The third gear of a servo's train drives the output wheel, and takes the shocks that come back from the horn. It turns on a fixed 1.5 mm pin. Heights are from its underside.

The thrust faces are at -0.05 and 7.8 mm. It is driven by a 12-tooth pinion, module 0.4, at 9.6 mm centres, from 4.9 to 7.7 mm. It drives a 34-tooth wheel, module 0.5, at 11 mm centres, from 0 to 4.9 mm. Above that wheel, on the same axis, is a hub 6.6 mm across. Both meshes have a 25° pressure angle, addendum 0.9 module, and shift +0.3 on pinions, -0.3 on wheels.

The output mesh carries 75 N at stall, with about 180 rpm at full speed on 4.8 V. Damp air, 0 to 55 °C, greased once. Make 300,000 a year.

With the driver high and the output wheel low, the gear stands upside down: a 36-tooth wheel on top, a 10-tooth pinion pointing down. The wheel's tips pass the output hub with about 0.25 mm to spare, so it can be no larger.

The pinion is 5.4 mm long, so the wheel above clears the output wheel by 0.5 mm. With the full 4.9 mm face in mesh and a form factor near 0.49, 75 N gives 75 / (4.9 x 0.5 x 0.49) = 63 MPa. Damp PA6-GF30 breaks at about 110, a margin of 1.7 at stall; a hard blow can still exceed it.

It is injection moulded, all teeth and the bore in one half of the tool. A solid wheel 2.3 mm thick would sink and warp, so a dish 1.2 mm deep in its underside brings web and rim to about 1.1 mm each. The 1.54 mm bore runs the whole 7.7 mm, which keeps the gear upright.

The model, in FreeCAD:

```python
"""Third gear."""

import math
import FreeCAD as App
import Part
from FreeCAD import Vector

ROOT_R = 0.3
PAD_DRAFT = 5
STAGE_3 = (0.4, 12, 36, 25)
STAGE_4 = (0.5, 10, 34, 25)
ADDENDUM, DEDENDUM = 0.9, 1.15  # x module: short teeth, whose tips keep a land
SHIFT = 0.3  # plus on pinions, minus on wheels
BACKLASH = 0.04  # x module, off each tooth
ROOT_ROUND = 0.27  # x module, the depth of the rounded root
WHEEL_GAP = 0.5
FACE_1, FACE_2, FACE_3, FACE_4 = 1.0, 1.8, 2.3, 4.9
GEAR_1_Z = 24.0  # this and the heights up to TRAIN_TOP are from the base of the servo's case; the gear itself is built from its underside
GEAR_2_Z = GEAR_1_Z + FACE_1 + WHEEL_GAP
GEAR_3_Z = GEAR_2_Z + FACE_2 + WHEEL_GAP
OUTPUT_Z = GEAR_3_Z
WHEEL_3_Z = OUTPUT_Z + FACE_4 + WHEEL_GAP
TRAIN_TOP = WHEEL_3_Z + FACE_3
GEAR_BORE = 1.54
DISH_D0, DISH_D1, DISH_DEPTH = 6.6, 11.0, 1.2


def slope(degrees):
    return math.tan(math.radians(degrees))


def post(d, z, height, angle):
    """A drafted boss or hole, d across at its root; it hangs down if the height is negative."""
    tip = d / 2 - abs(height) * slope(angle)
    if height > 0:
        return Part.makeCone(d / 2, tip, height, Vector(0, 0, z))
    return Part.makeCone(tip, d / 2, -height, Vector(0, 0, z + height))


def lead_in(d, z, size):
    """A chamfer at the mouth of a hole that runs up from here."""
    return Part.makeCone(d / 2 + size, d / 2 - size, 2 * size, Vector(0, 0, z))


def rims(shape, z, *diameters):
    """The circles at height z that have about these diameters."""
    return [e for e in shape.Edges if isinstance(e.Curve, Part.Circle) and e.isClosed() and abs(e.Curve.Center.z - z) < 0.01 and any(abs(2 * e.Curve.Radius - d) < 0.3 for d in diameters)]


def polar(r, angle, z):
    return Vector(r * math.cos(angle), r * math.sin(angle), z)


def teeth(module, count, pressure_angle, shift, z):
    """An involute spur gear's section at height z, with a tooth on +x."""
    alpha = math.radians(pressure_angle)
    pitch_r = module * count / 2
    base_r, tip_r, root_r = pitch_r * math.cos(alpha), pitch_r + module * (ADDENDUM + shift), pitch_r - module * (DEDENDUM - shift)
    foot_r = root_r + ROOT_ROUND * module
    start_r = max(base_r, foot_r)

    def half(r):
        roll = math.acos(min(base_r / r, 1))
        return (math.pi / 2 + 2 * shift * math.tan(alpha) - BACKLASH) / count + math.tan(alpha) - alpha - math.tan(roll) + roll

    radii = [start_r + (tip_r - start_r) * f for f in (0, 0.2, 0.55, 1)]
    step = 2 * math.pi / count

    def flank(side):
        """One side of the tooth, from its tip to its foot."""
        curve = Part.BSplineCurve()
        curve.interpolate([polar(r, side * half(r), z) for r in radii])
        edges = [curve.toShape()]
        if foot_r < base_r:
            edges.append(Part.LineSegment(polar(foot_r, side * half(base_r), z), polar(base_r, side * half(base_r), z)).toShape())
        return edges

    tip = Part.Arc(polar(tip_r, -half(tip_r), z), polar(tip_r, 0, z), polar(tip_r, half(tip_r), z)).toShape()
    root = Part.Arc(polar(foot_r, half(start_r), z), polar(root_r, step / 2, z), polar(foot_r, step - half(start_r), z)).toShape()
    tooth = flank(-1)[::-1] + [tip] + flank(1) + [root]
    edges = [edge.rotated(Vector(0, 0, 0), Vector(0, 0, 1), k * 360 / count) for k in range(count) for edge in tooth]
    return Part.Face(Part.Wire(edges))


def pinion_teeth(stage, z=0):
    return teeth(stage[0], stage[1], stage[3], SHIFT, z)


def wheel_teeth(stage, z=0):
    return teeth(stage[0], stage[2], stage[3], -SHIFT, z)


def pin_bore(z0, z1):
    """A compound gear's running bore, with a lead-in at its lower end."""
    bore = Part.makeCylinder(GEAR_BORE / 2, z1 - z0, Vector(0, 0, z0))
    return bore.fuse(lead_in(GEAR_BORE, z0, size=0.15))


wheel_z, height = WHEEL_3_Z - GEAR_3_Z, TRAIN_TOP - GEAR_3_Z

gear = wheel_teeth(STAGE_3, wheel_z).extrude(Vector(0, 0, FACE_3))
gear = gear.cut(post(DISH_D1, wheel_z, DISH_DEPTH, PAD_DRAFT))
gear = gear.fuse(post(DISH_D0, wheel_z + DISH_DEPTH, -DISH_DEPTH, PAD_DRAFT)).removeSplitter()
gear = gear.makeFillet(ROOT_R, rims(gear, wheel_z + DISH_DEPTH, DISH_D0, DISH_D1))
gear = gear.fuse(pinion_teeth(STAGE_4).extrude(Vector(0, 0, wheel_z))).removeSplitter()
gear = gear.cut(pin_bore(0, height))

result = gear
Part.show(result)
```
